Two of these pins carry a stone lifter's suction plate, which makes 600 a year. Each crosses a pair of steel cheeks. With the middle between them as datum, the cheeks' inner faces are at ±5 mm and their outer faces at ±13 mm. Zinc and rolling tolerance can bring the pack from 26 to 27.5 mm. The holes are reamed to 16 mm. An 8 mm thick hook of S355 plate hangs on the pin between the cheeks and slides across it each time the plate is changed, with stone grit about. At full rating one pin carries 5.9 kN, and it must take twice that without a lasting bend. The pin must stay in place by itself, yet a dealer should be able to replace it with hand tools.

At 5.9 kN the bending is small: 2.95 kN x 7 mm on a 15.9 mm pin gives 52 MPa, and 105 MPa at double load. Strength alone would allow mild steel. Wear decides, since a gritty S355 hook slides on the pin at every change. I turn it from 42CrMo4, which is harder than the hook.

The diameter is 15.9 mm, 0.1 mm under the holes, so it can be pushed in by hand. A groove near each end takes a standard retaining clip for a 12 mm groove, which a dealer can lever off. The grooves are 1.35 mm wide and their inner edges lie 27.6 mm apart, just over the thickest pack.

Beyond each groove 3.5 mm of pin remains as the clip's shoulder, which makes the pin 37.3 mm long. Both ends have a 1 mm chamfer to find the holes. It is symmetrical, so it cannot be fitted the wrong way round.

The part in OpenSCAD (millimetres):

```openscad
// Load pin.

$fn = 96;

lead_in = 1;  // chamfer on the ends of pins
pin_d = 16;
pin_play = 0.1;
pin_end = 3.5;
pin_groove_d = 12;  // for DIN 6799 size 12
pin_groove_w = 1.35;
cheek_t = 8;
spine_t = 10;
face = spine_t / 2;

pin_grip = face + cheek_t + 0.8;
pin_half = pin_grip + pin_groove_w + pin_end;
pin_r = (pin_d - pin_play) / 2;

// Half of the profile, as (radius, z), from the middle to the upper end
upper = [
    [pin_r, pin_grip],
    [pin_groove_d / 2, pin_grip],
    [pin_groove_d / 2, pin_grip + pin_groove_w],
    [pin_r, pin_grip + pin_groove_w],
    [pin_r, pin_half - lead_in],
    [pin_r - lead_in, pin_half],
    [0, pin_half]
];

// The lower half mirrors the upper one
lower = [for (i = [len(upper) - 1 : -1 : 0]) [upper[i][0], -upper[i][1]]];

rotate_extrude()
    polygon(concat(lower, upper));
```
